- Two struts, one 720 mm above the other, hold an upright cable-chain tray off a column's sheet guard.
- Datum: the tray's centreline, on its back face. The tray is 130 mm wide, from x -65 to 65.
- The guard's face is parallel to it, 87 mm behind, and overlaps the tray only from x -65 to -15.
- The guard is steel, 3 mm thick.
- Tray, chain and leads weigh about 200 N, acting 28 mm in front of the tray's back.
- The chain's moving end shakes the tray at every hoist stroke. 120 struts a year.

Tray and guard face each other over a strip only 50 mm wide. A 40 mm square tube fits it with 5 mm on either side for the weld; a 50 mm tube would leave none.

Strength hardly matters. If one strut carried everything, 200 N x 115 mm gives 23 Nm. A 40 x 40 x 3 mm tube has 5.1 cm³, so 4.5 MPa. What counts is the seat: the tube's four walls spread the load over a 40 mm square of thin guard, where a flat bar would press along one line.

It is mild steel, like the guard, sawn square to 87 mm and welded at both ends. It has no holes.

CAD program (build123d, mm):

```python
"""Tray strut. Z runs from the tray's back, at Z = 0, to the guard; the strut's axis lies at x -40 from the tray's centreline."""

import math
from collections import namedtuple
from build123d import *

ON_FACE = (Align.CENTER, Align.CENTER, Align.MIN)
Section = namedtuple("Section", "type w h wall", defaults=(0, 0))  # round: w is the diameter
PITCH = {5: 0.8, 6: 1, 8: 1.25, 10: 1.5, 12: 1.75, 14: 2, 16: 2, 18: 1, 20: 2.5, 24: 3}
COLUMN = Section("box", 200, 400, 6)
COLUMN_Y = 1435
COLUMN_FRONT = COLUMN_Y - COLUMN.h / 2
GUARD = Section("angle", 110, 170, 3)
ENERGY_H = 50
ENERGY_Y = 832
ENERGY_R = 118


def add_holes(rows):
    """Drills the rows in the piece that is being built."""
    for row in rows:
        d, depth = row["d"], row["depth"]
        with Locations(*[Plane(p, z_dir=row["along"]) for p in row["points"]]):
            Cylinder(d / 2, depth, align=ON_FACE, mode=Mode.SUBTRACT)
            if "sink" in row:
                Cone(row["sink"] / 2, d / 2, (row["sink"] - d) / 2, align=ON_FACE, mode=Mode.SUBTRACT)
            if row.get("blind"):
                pitch = PITCH[d] if row.get("tap") else 0
                core = (d - pitch) / 2
                Cylinder(core, depth + 2 * pitch, align=ON_FACE, mode=Mode.SUBTRACT)
                with Locations((0, 0, depth + 2 * pitch)):
                    Cone(core, 0, core / math.tan(math.radians(59)), align=ON_FACE, mode=Mode.SUBTRACT)


def sawn(section, length, *holes):
    """A length of stock along Z. A channel's back and an angle's corner lie on the axis."""
    kind, w, h, wall = section
    with BuildPart() as bar:
        with BuildSketch():
            if kind in ("round", "tube"):
                Circle(w / 2)
                if wall:
                    Circle(w / 2 - wall, mode=Mode.SUBTRACT)
            elif kind == "rect":
                Rectangle(w, h)
            elif kind == "box":
                RectangleRounded(w, h, 1.5 * wall)
                RectangleRounded(w - 2 * wall, h - 2 * wall, 0.5 * wall, mode=Mode.SUBTRACT)
            else:
                align = (Align.CENTER if kind == "channel" else Align.MIN, Align.MIN)
                Rectangle(w, h, align=align)
                with Locations((0 if kind == "channel" else wall, wall)):
                    Rectangle(w - 2 * wall if kind == "channel" else w, h, align=align, mode=Mode.SUBTRACT)
        extrude(amount=length)
        add_holes(holes)
    bar.part.stock, bar.part.holes = section, holes
    return bar.part


TRAY = Section("channel", 130, 30, 3)
TRAY_BACK = ENERGY_Y + ENERGY_R + ENERGY_H / 2 + TRAY.wall

result = sawn(Section('box', 40, 40, 3), COLUMN_FRONT - GUARD.h - TRAY_BACK)
```
